The encoder at the back of a servo motor needs a lid that keeps out dust and splashes to IP54 and comes off for service. It lies in a round recess 62 mm across and 2 mm deep, ends flush with the motor's rear face, and presses on a 1.5 mm O-ring that sits in a groove 1.15 mm deep, on a 58.5 mm circle about the same centre. Four M3 threads lie on a 48 mm circle at 45° to the vertical, nothing inside comes nearer than 6 mm, and 5,000 are needed a year.

A flat disc does all of this, so it is blanked and pierced in one stroke from 2 mm sheet, which fills the recess exactly. 5052-H32 aluminium resists splashes and takes paint. At 61.6 mm across, the disc has 0.2 mm of play all round and drops in without a press.

The four holes are 3.4 mm, for M3 with some room. They lie inside the O-ring's circle, so each is a leak path of its own and needs a sealing washer under the screw's head. The O-ring is squeezed by 0.35 mm when the disc meets the recess's floor, so the screws can't crush it.

CAD program (FreeCAD, mm):

```python
"""Rear cap."""

import math
import FreeCAD as App
import Part
from FreeCAD import Vector

CLEARANCE = {2: 2.2, 3: 3.4, 3.5: 3.8, 4: 4.5}
LID_D = 61.6
LID_T = 2
LID_CIRCLE = 48


def polar(r, angle):
    return r * math.cos(math.radians(angle)), r * math.sin(math.radians(angle))


LID_SCREWS = [polar(LID_CIRCLE / 2, 45 + 90 * k) for k in range(4)]

cap = Part.makeCylinder(LID_D / 2, LID_T)
for x, y in LID_SCREWS:
    cap = cap.cut(Part.makeCylinder(CLEARANCE[3] / 2, LID_T + 2, Vector(x, y, -1)))

result = cap
Part.show(result)
```
